The last piece of a robot arm: it joins the final joint to the tool.

Datum: the mouth plane toward the joint, distances toward the tool.

- Joint's spigot: Ø61.96, 7.5 mm long, with six radial M3 threads at 4 mm, every 60° from 30°; the first stands at 34°.
- A rubber band 8 mm wide covers those screws. It sits on Ø73.5 and is flush with Ø76.
- Tool face at 52 mm, to ISO 9409-1-50-4-M6: Ø63, four M6 on Ø50, recess Ø31.5, one Ø6 pin hole on Ø50 at 0°.
- An M8 electrical socket, 11 mm long under a flat collar of Ø20, stands radially at 24 mm, at 0° like the pin hole.
- Inside go a converter of 25.4 x 25.4 x 10 mm and a resistor of 5 x 12 x 4 mm, with leads arriving on the axis.
- Load: 5 kg at the face; joint torque 28 N·m peak.
- Sealed to IP54, wiped with disinfectant.
- 50 a year.

Spigot socket and tool face must be coaxial, and nearly all features are round, so this is turned from 6061-T6 in two set-ups. The tool face and the radial holes are drilled in jigs, and the part is polished.

From the joint side a Ø62 socket, 8.5 mm deep, takes the spigot. Behind it a Ø52 pocket goes on to 32 mm. The converter's diagonal is 36 mm, so it fits with the resistor beside it, and the leads can bend.

Between the pocket and the bottom of the tool recess, which is 6 mm deep, stays a solid floor of 14 mm. The M6 threads are 11 mm deep, and even their pilot points end 4.5 mm short of the pocket, so no liquid gets in along a screw.

The wall round the pocket is 12 mm. On the round of Ø76, which falls away by 1.3 mm at the sides of the socket's flat collar, the socket wouldn't seal to IP54. So a flat of Ø21 is spot-faced round its hole, 1.5 mm deep. At that depth the round is 2 x √(38² - 36.5²) = 21.1 mm wide, so the flat is whole, and a seal under the Ø20 collar bears all round. Under the flat 10.5 mm of thread remain, which is ample for M8. Outside, the body steps from Ø76 to the standard Ø63 at 38 mm. The mouth is reduced to Ø73.5 as the band's seat.

The part in build123d (millimetres):

```python
"""Tool flange. The mouth plane is z = 0, and the tool lies toward -z."""

from functools import cache
from math import cos, radians, sin, tan
from types import SimpleNamespace as Sizes
from build123d import *

PITCH = {3: 0.5, 4: 0.7, 5: 0.8, 6: 1.0, 8: 1.25, 12: 1.75, 16: 1.5}  # M16 is fine
CLEAR = {3: 3.4, 4: 4.5, 5: 5.5, 6: 6.6, 8: 9.0}
SUNK_HEAD = {3: 6.72, 4: 8.96}  # ISO 10642
TOOL_FLANGE_L, TOOL_FACE_D, TOOL_CIRCLE, TOOL_RECESS, TOOL_SOCKET_AT = 52, 63, 50, 31.5, 24  # ISO 9409-1-50-4-M6
TOOL_RECESS_DEPTH = 6
TOOL_FLANGE_ROOM = 32
ODD_SCREW = 4  # one screw round each socket stands so many degrees off pitch, so that a joint fits one way only
SMALL = Sizes(
    name="Small", d=76, top=105, edge=8, rim=(95, 77), disc_d=48, neck_z=48, neck_x=52, neck_d=73.5, blend=5, band=8,
    socket=62, radial=(3, 6, 10), wall=3.5, window=(20, 56, 72), post_r=31.2, post_top=73, cap_seat=95,
    # the drive
    spigot_bore=51, seal_d=65, plate=5, out_d=50, out_screws=(3, 8, 44, 10), gear_d=70, gear=(14, 28), gear_screws=(3, 8, 64, 25), gear_start=0,
    spline_d=35, wave=(7, 15), adapter=31, hub_d=30, bearing=(17, 26, 5), ring_d=19.9, front_bearing=23, seat=34, ledge=42, can_d=56, stator_d=50,
    stack_from=36, stator_end=52, gap_d=30, rotor_bore=22, rear_bearing=57, can_end=65, brake=(37, 12, 2.5), standoff=(22.5, 20), encoder=(30, 20),
    shaft_bore=11, tube=(10, 8.2), tube_bearing=(15, 11.8, 4), tube_seal=(14, 3), board_d=53, board_bore=12, plug_r=19, lead=3, phase=1, lead_hole=4.5, rated=10, peak=28)


def polar(r, angle):
    return r * cos(radians(angle)), r * sin(radians(angle))


def outline(points):
    """A face through (x, y) corners; a third number rounds a corner, or chamfers it if negative."""
    corners, edges = [], []
    for before, at, after in zip(points[-1:] + points[:-1], points, points[1:] + points[:1]):
        p, size = Vector(*at[:2]), at[2] if len(at) > 2 else 0
        a, b = (Vector(*before[:2]) - p).normalized(), (Vector(*after[:2]) - p).normalized()
        half_angle = radians(a.get_angle(b)) / 2
        back = size / tan(half_angle) if size > 0 else -size
        crown = p + (a + b).normalized() * (size / sin(half_angle) - size) if size > 0 else None
        corners.append((p + a * back, crown, p + b * back))
    for (start, crown, end), (following, _, _) in zip(corners, corners[1:] + corners[:1]):
        if (end - start).length > 1e-6:
            edges.append(Edge.make_line(start, end) if crown is None else Edge.make_three_point_arc(start, crown, end))
        if (following - end).length > 1e-6:
            edges.append(Edge.make_line(end, following))
    face = Face(Wire(edges))
    return face if face.normal_at().Z > 0 else -face


def half(points):
    """The half section (radius, z) of a turned piece."""
    return Plane.XZ * outline(points)


def bore(points):
    """Cuts a round hole of that half section at each active location, against its z."""
    add(Solid.revolve(half([(0, points[0][1]), *points]), 360, Axis.Z), mode=Mode.SUBTRACT)


def drill_point(d, depth):
    return [(d / 2, -depth), (0, -depth - d / 2 / tan(radians(59)))]


def drilled(d, depth, blind=False):
    bore([(d / 2, 0), *(drill_point(d, depth) if blind else [(d / 2, -depth), (0, -depth)])])


def tapped(d, depth):
    """A blind thread, over a pilot hole that is three pitches deeper."""
    core = round(d - PITCH[d], 1)
    bore([(d / 2, 0), (d / 2, -depth), (core / 2, -depth), *drill_point(core, depth + 3 * PITCH[d])])


def reamed(d, depth):
    bore([(d / 2, 0), (d / 2, -depth), (d / 2 - 0.1, -depth), *drill_point(d - 0.2, depth + 0.55)])


def countersunk(d, depth):
    head = SUNK_HEAD[d] / 2
    bore([(head + 0.2, 0.2), (CLEAR[d] / 2, CLEAR[d] / 2 - head), (CLEAR[d] / 2, -depth), (0, -depth)])


def facing(at, normal):
    """A place whose z points along the normal."""
    return Location(Plane(at, z_dir=normal))


def circle_of(d, count, z, normal=1, start=0):
    return [facing((*polar(d / 2, start + 360 * k / count), z), (0, 0, normal)) for k in range(count)]


def radially(d, angles, z):
    return [facing((*polar(d / 2, a), z), (*polar(1, a), 0)) for a in angles]


def radial_angles(j):
    return [360 * (k + 0.5) / j.radial[1] + ODD_SCREW * (k == 0) for k in range(j.radial[1])]


def radial_screws(j):
    """Round a socket whose mouth is at z = 0."""
    return radially(j.neck_d - 0.2, radial_angles(j), -j.band / 2)


@cache
def make_tool_flange():
    j, face = SMALL, -TOOL_FLANGE_L
    with BuildPart() as flange:
        revolve(half([(0, -TOOL_FLANGE_ROOM), (26, -TOOL_FLANGE_ROOM), (26, -j.band - 0.5), (j.socket / 2, -j.band - 0.5), (j.socket / 2, 0, -0.5), (j.neck_d / 2, 0), (j.neck_d / 2, -j.band - 0.3), (j.d / 2, -j.band - 0.3, -0.6), (j.d / 2, -38, -2.5),
                      (TOOL_FACE_D / 2, -38), (TOOL_FACE_D / 2, face, -0.8), (TOOL_RECESS / 2, face, -0.5), (TOOL_RECESS / 2, face + TOOL_RECESS_DEPTH), (0, face + TOOL_RECESS_DEPTH)]), Axis.Z)
        with Locations(*radial_screws(j)):
            countersunk(3, 6.5)
        with Locations(*circle_of(TOOL_CIRCLE, 4, face, -1, 45)):
            tapped(6, 11)
        with Locations(*circle_of(TOOL_CIRCLE, 1, face, -1)):
            reamed(6, 7)
        with Locations(*radially(j.d, [0], -TOOL_SOCKET_AT)):
            drilled(8, 13)
            bore([(10.5, 1), (10.5, -1.5), (0, -1.5)])  # a flat for the seal under the socket's collar
    return flange.part


result = make_tool_flange()
```
